This cover closes the cable end of a small actuator's housing.

- Housing end face: y = −51 to 25, z = 0 to 31.7 mm, corners R3. It has M2.5 threads at (−48, 28.7) and (22, 3).
- An 8 mm shaft end at (15, 16) stands about 2 mm out of that face. It turns, and a screwdriver must reach its slot with the cover on.
- A thin label round the shaft end must not stand proud.
- Two 5 mm leads leave at y = −43.5, z = 11.5 and 20.5, in a rubber grommet. Where it passes the cover, the grommet is 12 mm deep from the front edge (y = −51) and 16.4 high, with corners R1. On both faces of the cover it has a lip that reaches 1.2 mm past this, above, below and at the back. Its inner part sits in the hollow housing, right behind the 2 mm front wall (y = −51 to −49).
- The leads already have their plugs on when the cover is fitted.
- Load: a tug on the leads. Indoors, light oil mist.
- 1,500 a year.

A flat cover with a few openings is a laser job: sheet in 5052-H32, tumbled and anodised. The sheet is 2 mm thick, which brings its face about level with the shaft end. 1.9 mm would fit the grommet's groove exactly, but it is not a stock thickness; the rubber gives way by the extra 0.1 mm.

The grommet's opening is a notch, open at the front edge. A closed hole would mean threading the plugs through it and then squeezing the grommet in. With the notch, the grommet is put round the leads first and slid in sideways; the notch's three sides then hold it shut. Its lips take a tug on the leads, and once the cover is on, the housing's front wall keeps it from sliding out again.

The shaft hole is 9 mm, a gap of 0.5 mm all round. Around it a D-shaped recess, 0.2 mm deep, takes the label. A ring of 11 mm outside diameter is left at full height next to the hole, so the label's inner edge is covered too. This recess is the only milled feature. The two screw holes are 2.9 mm.

CAD program (FreeCAD, mm):

```python
"""Side plate B. Closes the lead end and traps the grommet.

x and y here are the housing's y and z; z = 0 lies on the housing's end face and z points outward.
"""

import FreeCAD as App
import Part
from FreeCAD import Vector

CLEARANCE = {2: 2.4, 2.5: 2.9, 3: 3.4, 5: 5.5}
BODY_FRONT, BODY_BACK = -51, 25
BODY_H, BODY_R = 32, 3
LAND_H = 0.3
SHELL_H = BODY_H - LAND_H
WORM_Y, WORM_Z = 15, 16
PLATE_T = 2  # stock sheet
PLATE_SCREW = 2.5
FAR_SCREWS = [(BODY_FRONT + BODY_R, SHELL_H - BODY_R), (BODY_BACK - BODY_R, BODY_R)]
OVERRIDE_HOLE_D, OVERRIDE_LAND_D = 9, 11
LABEL_R, LABEL_BACK, LABEL_CORNER, LABEL_DEEP = 10, 9, 1.6, 0.2  # label recess round the override
GROMMET_H = 16.4
GROMMET_R = 1
GROMMET_W = 12


def span(x0, x1, y0, y1, height, z=0):
    """A block between its sides, standing on z."""
    return Part.makeBox(x1 - x0, y1 - y0, height, Vector(x0, y0, z))


def upright_edges(block):
    middle = (block.BoundBox.ZMin + block.BoundBox.ZMax) / 2
    return [e for e in block.Edges if abs(e.CenterOfMass.z - middle) < 1e-4]


def back_edges(block, x):
    return [e for e in upright_edges(block) if abs(e.CenterOfMass.x - x) < 1e-4]


def shell_outline():
    """The outline that body and side plates share, in (y, z)."""
    outline = span(BODY_FRONT, BODY_BACK, 0, SHELL_H, PLATE_T)
    return outline.makeFillet(BODY_R, upright_edges(outline))


def label_recess():
    floor = PLATE_T - LABEL_DEEP
    center = Vector(WORM_Y, WORM_Z, floor)
    up = Vector(0, 0, 1)
    recess = span(WORM_Y, WORM_Y + LABEL_BACK, WORM_Z - LABEL_R, WORM_Z + LABEL_R, LABEL_DEEP, floor)
    recess = recess.makeFillet(LABEL_CORNER, back_edges(recess, WORM_Y + LABEL_BACK))
    rim = Part.makeCylinder(LABEL_R, LABEL_DEEP, center, up, 180).rotated(center, up, 90)
    land = Part.makeCylinder(OVERRIDE_LAND_D / 2, LABEL_DEEP, center)
    return recess.fuse(rim).removeSplitter().cut(land)


def grommet_notch():
    notch = span(BODY_FRONT, BODY_FRONT + GROMMET_W, WORM_Z - GROMMET_H / 2, WORM_Z + GROMMET_H / 2, PLATE_T)
    return notch.makeFillet(GROMMET_R, back_edges(notch, BODY_FRONT + GROMMET_W))


def plate_blank(screws, notched=False):
    blank = shell_outline()
    for x, y in screws:
        blank = blank.cut(Part.makeCylinder(CLEARANCE[PLATE_SCREW] / 2, PLATE_T, Vector(x, y, 0)))
    blank = blank.cut(Part.makeCylinder(OVERRIDE_HOLE_D / 2, PLATE_T, Vector(WORM_Y, WORM_Z, 0)))
    if notched:
        blank = blank.cut(grommet_notch())
    return blank


plate = plate_blank(FAR_SCREWS, notched=True)
plate = plate.cut(label_recess())

result = plate.removeSplitter()
Part.show(result)
```
